We need 300 covers a year for the shoulder motor of a painting robot, which works in solvent mist with 20 mbar of clean air inside. The cover seats on a flat round face of 207 mm diameter, over a gasket that closes to 0.85 mm. Four M6 threads, 13 mm deep, stand in that face on a 182 mm circle, 90° apart. Measured from the face, the motor's body (130 mm across flats) stands out 54 mm, a plug at its side, about midway between two of the threads, reaches 81 mm from the axis and 71 mm out, and the encoder, 104 mm in diameter, ends 84 mm out.

The cover is a deep cup that must clear the encoder and press evenly on a gasket. At 300 a year I sand cast it in A356, rim down, with 5 mm walls and 1.3° of draft, and face only the rim.

It is 100 mm high outside and 95 mm deep inside, which leaves about 12 mm beyond the encoder. The end rounds over at 38 mm radius, so paint finds no sharp edge there but at the screws' counterbores.

The screws stand inside the outer wall, so each has a rib of its own. An 11 mm counterbore runs down each rib to 38 mm above the rim. An M6 × 50 screw then engages 50 − 38 − 0.85 = 11 mm of thread. Without the counterbore the screws would have to be about 100 mm long. The ribs also widen the rim where the screws press.

Each counterbore breaks out through the rounded end, and as drawn it leaves a sharp edge there, of about 30° on its outer side. That edge can cut a hand and holds paint badly, so the four mouths must be rounded to about 1 mm before the cover is painted.

The model, in FreeCAD:

```python
"""Shoulder cover. Its rim lies on z = 0 and its closed end is up; the face that it seats on is 0.85 mm lower, under the gasket."""

import math
import FreeCAD as App
import Part
from FreeCAD import Vector

DRAFT = 1.3  # of all sand castings
STOCK = 2.5  # machining stock on cast faces
CLEAR = {6: 6.6}
UP = Vector(0, 0, 1)


def polar(radius, angle):
    return radius * math.cos(math.radians(angle)), radius * math.sin(math.radians(angle))


def ring(circle, count):
    """Points on a bolt circle, to both sides of x."""
    return [polar(circle / 2, 180 / count + 360 * k / count) for k in range(count)]


def lean(height):
    return height * math.tan(math.radians(DRAFT))


def turned(bottom, top, height, edge):
    """A tapered round body from the stock below the rim up to height, with a rounded upper edge."""
    slope = math.degrees(math.atan2(bottom - top, height + STOCK))
    reach = edge * math.tan(math.radians(90 - slope) / 2)
    centre = Vector(top - reach, 0, height - edge)
    start, middle, end = [
        centre + Vector(x, 0, z) for x, z in (polar(edge, a) for a in (slope, (slope + 90) / 2, 90))
    ]
    low, high = Vector(0, 0, -STOCK), Vector(0, 0, height)
    rim = Vector(bottom, 0, -STOCK)
    profile = Part.Wire([
        Part.makeLine(low, rim),
        Part.makeLine(rim, start),
        Part.Arc(start, middle, end).toShape(),
        Part.makeLine(end, high),
        Part.makeLine(high, low),
    ])
    return Part.Face(profile).revolve(Vector(0, 0, 0), UP, 360)


def rib_outline(x0, x1, width, z):
    """A rib's section at z, with its inner corners rounded."""
    radius = width - 1
    x = x0 + radius
    dx, dy = polar(radius, 45)
    a, b = Vector(x1, -width, z), Vector(x, -width, z)
    c, d = Vector(x0, -1, z), Vector(x0, 1, z)
    e, f = Vector(x, width, z), Vector(x1, width, z)
    return Part.Wire([
        Part.makeLine(a, b),
        Part.Arc(b, Vector(x - dx, -1 - dy, z), c).toShape(),
        Part.makeLine(c, d),
        Part.Arc(d, Vector(x - dx, 1 + dy, z), e).toShape(),
        Part.makeLine(e, f),
        Part.makeLine(f, a),
    ])


J2_BARREL_R = 105
J2_CAP_Y = 58
J2_CAP_HEIGHT, J2_CAP_ROUND = 100, 38
J2_CAP_POINTS = ring(182, 4)
COVER_WALL = 5
J2_CAP_SEAT = 38  # height of the screw heads' seats
J2_CAP_SINK = 11  # diameter of the counterbores


def round_cap(radius, height, edge, points, sink):
    """A cup with a rounded end and a rib inside for each screw."""
    inner, rib = radius - COVER_WALL, sink / 2 + 3
    room = turned(inner, inner - lean(height), height - COVER_WALL, edge - COVER_WALL)
    # the seam of the room lies inside the first rib
    room = room.rotated(Vector(0, 0, 0), UP, math.degrees(math.atan2(points[0][1], points[0][0])))
    ribs = []
    for x, y in points:
        width = rib + lean(height)
        inset = lean(height + STOCK + 1)
        x0 = math.hypot(x, y) - width
        slab = Part.makeLoft([
            rib_outline(x0 + inset, radius + 20, width - inset, -STOCK - 1),
            rib_outline(x0, radius + 20, width, height),
        ], True, True)
        ribs.append(slab.rotated(Vector(0, 0, 0), UP, math.degrees(math.atan2(y, x))))
    room = room.cut(ribs)
    cap = turned(radius, radius - lean(height + STOCK), height, edge)
    return cap.cut(room)


J2_CAP_R = J2_BARREL_R - lean(J2_CAP_Y)


def shoulder_cover_blank():
    return round_cap(J2_CAP_R, J2_CAP_HEIGHT, J2_CAP_ROUND, J2_CAP_POINTS, J2_CAP_SINK)


blank = shoulder_cover_blank()

# machine the rim to z = 0
piece = blank.cut(Part.makeCylinder(J2_CAP_R + 10, STOCK + 5, Vector(0, 0, -STOCK - 5)))

# counterbored screw holes
cutters = []
for x, y in J2_CAP_POINTS:
    cutters.append(Part.makeCylinder(CLEAR[6] / 2, J2_CAP_SEAT + 2, Vector(x, y, -1)))
    cutters.append(Part.makeCylinder(J2_CAP_SINK / 2, J2_CAP_HEIGHT - J2_CAP_SEAT, Vector(x, y, J2_CAP_SEAT)))
piece = piece.cut(cutters)

result = piece.removeSplitter()
Part.show(result)
```
